The two side plates of a tracked mower's frame carry the tracks on stub trunnions, and in a skid turn the ground tries to tilt both plates the same way. Design the cross wall that ties them together, close to the trunnions.

Heights are from the floor, y from the machine's middle, x forward from the trunnion axis. The side plates' inner faces are at y = ±135. The deck's underside is at z 330. The gearboxes reach forward to x 66. The side plates' front edge slopes up from (72, 155) to (106, 228).

Each side plate brings up to 490 N m (2.05 kN of grip × 240). Two 10 mm motor cables pass through at y = ±113, z 311, in grommets that need 26 mm holes. Mud gets in. 400 a year.

The wall has to resist racking, so it is a flat plate with a closed rim: 5 mm S235, laser-cut and welded to both sides and the deck. It stands at x 70, 4 clear of the gearboxes, which is as near the trunnions as it can go.

It fills the 270 between the sides and runs from z 168 to the deck. Lower down, the side plates' sloping edge would leave nothing to weld to.

The middle is open, 170 x 82 with 25 mm corners, which leaves strips 40 deep above and below. Two moments of 490 N m over 270 make a shear of 3.6 kN, half in each strip. At the window's end that gives 1.8 kN × 85 = 154 N m on 1,333 mm³, or 116 MPa, half of yield. The welded deck helps the upper strip further.

The cable holes sit in the upper corners, outside the window, where the plate is deepest.

The model, in FreeCAD:

```python
"""Bulkhead. Ties the frame sides together beside the trunnions.

Drawn flat: x is the machine's y, y is the height from the floor, and z = 0 is the rear face, at the machine's x 70.
"""

import FreeCAD as App
import Part
from FreeCAD import Vector

SIDES = (-1, 1)
PLATE = 5
FRAME_Y = 135  # inner face of the frame sides
DECK_HIGH = 330
GROMMET_HOLE = 26
BULKHEAD_BOTTOM = 168
BULKHEAD_HOLES = [(s * 113, 311) for s in SIDES]


def box_of(x, y, r=0):
    """A plate between two corners, its upright edges rounded to r."""
    box = Part.makeBox(x[1] - x[0], y[1] - y[0], PLATE, Vector(x[0], y[0], 0))
    if r:
        box = box.makeFillet(r, [e for e in box.Edges if e.BoundBox.ZLength > PLATE / 2])
    return box


plate = box_of((-FRAME_Y, FRAME_Y), (BULKHEAD_BOTTOM, DECK_HIGH))
window = box_of((-85, 85), (BULKHEAD_BOTTOM + 40, DECK_HIGH - 40), 25)
holes = [Part.makeCylinder(GROMMET_HOLE / 2, PLATE, Vector(x, y, 0)) for x, y in BULKHEAD_HOLES]

result = plate.cut([window] + holes)
Part.show(result)
```
